We need the lower length of the drip pan under a washing tunnel that slopes at 12.5°. It takes up to 14 l/s of wash water and must pass it into a sump below. Make 40 a year, without dies.

Measure lengths down the slope from the joint with the upper pan, and heights from the shoulders of its trough, a vee 990 mm wide and 110 mm deep. The tunnel's end plate closes your pan at 2,055 mm; a 240 mm wide scupper in it drains stray drips.

The sump's walls meet your underside at 0 and 880 mm, and 290 mm either side of centre. Frame tubes inside the side walls, at heights 10 to 50, carry the tunnel to legs outside at 2,001 mm. Door tracks join the walls at height 40, and a brace at 1,181 mm.

Water drips off the doors 496.5 mm from centre, at height 75. The doors leave room out to 507 mm. The pan is hosed daily and meets dilute peracetic acid.

A pan that catches water, drains itself and carries little load suits thin folded sheet. I use 1.5 mm 304, laser-cut and bent, since the frame tubes inside the walls lead the tunnel's weight to the legs, and it crosses the sheet only there.

The vee falls 110 mm over 495 mm, about 12.5°, the same as the tunnel's slope. Water therefore runs diagonally inward as it runs down, toward the opening in the middle.

That opening is 530 mm wide and runs from 25 to 855 mm. Its edges overhang the sump's walls by 25 mm all round, so the water drops inside the sump and not onto the seam. Below the opening the vee continues to the scupper.

The side walls rise straight for 61 mm, then flare out 9 mm at 45°. Drops leave the doors at 496.5 mm, while a straight wall would end at 495 mm and let them fall outside. With the flare they land about 6 mm inside the edge. The folds have 4.5 mm inside radii, so that dirt rinses out.

The part in CadQuery (millimetres):

```python
"""Rear pan."""

import math
import cadquery as cq

Z = cq.Vector(0, 0, 1)
SKIN = 1.5  # hood, pan, doors, covers
WET_R = 4.5  # inside the folds of hood, pan and tank rim, so that they rinse clean
HALF = 495  # half the width of tunnel and tank
DOORS, DOOR_PITCH = 4, 955  # on each side
TUNNEL_L = DOORS * DOOR_PITCH
KEEL = 110  # depth of the pan's vee
PAN_WALL_H = 70
FLARE_OUT = 9  # the pan's walls turn out under the doors' drip lips
SUMP_U = (1765, 2645)
SUMP_WING = 290
SUMP_LAP = 25  # the pan overhangs the sump all round


def pan_h(x):
    """The underside of the pan's vee."""
    return -KEEL * (1 - abs(x) / HALF)


def across(u=0):
    """A workplane across the machine: x to the right, height up."""
    return cq.Workplane("XZ", origin=(0, u, 0))


def folded(points, thick, radius):
    """The section of a folded sheet: one face runs through the points, and the metal lies to its left."""
    face = [cq.Vector(*p) for p in points]
    ways = [(b - a).normalized() for a, b in zip(face, face[1:])]
    lefts = [Z.cross(way) for way in ways]
    rails = []
    for depth in (0, thick):
        rail = [face[0] + lefts[0] * depth]
        for corner, way, way_on, left, left_on in zip(face[1:], ways, ways[1:], lefts, lefts[1:]):
            hand = math.copysign(1, way.cross(way_on).z)
            bend = radius + thick if hand > 0 else radius
            centre = corner - way * (bend * math.tan(way.getAngle(way_on) / 2)) + left * (hand * bend)
            rail += [centre - n * (hand * bend - depth) for n in (left, (left + left_on).normalized(), left_on)]
        rail.append(face[-1] + lefts[-1] * depth)
        rails.append([(p.x, p.y) for p in rail])

    there, back = rails[0], rails[1][::-1]
    section = across().moveTo(*there[0])
    for rail in (there, back):
        if rail is back:
            section = section.lineTo(*back[0])
        for k in range(1, len(rail) - 1, 3):
            section = section.lineTo(*rail[k]).threePointArc(rail[k + 1], rail[k + 2])
        section = section.lineTo(*rail[-1])
    return section.close()


def pan(length):
    wall = [(HALF, 0), (HALF, PAN_WALL_H - FLARE_OUT), (HALF + FLARE_OUT, PAN_WALL_H)]
    points = [*[(-x, h) for x, h in reversed(wall)], (0, -KEEL), *wall]
    return folded(points, SKIN, WET_R).extrude(-length)


half = SUMP_WING - SUMP_LAP
top = half + pan_h(half) * KEEL / HALF
opening = (  # the opening over the sump, square to the sheet
    across(SUMP_LAP)
    .polyline([(0, -KEEL), (half, pan_h(half)), (top, 0), (-top, 0), (-half, pan_h(half))])
    .close()
    .extrude(-(SUMP_U[1] - SUMP_U[0] - 2 * SUMP_LAP))
)

result = pan(TUNNEL_L - SUMP_U[0]).cut(opening)
```
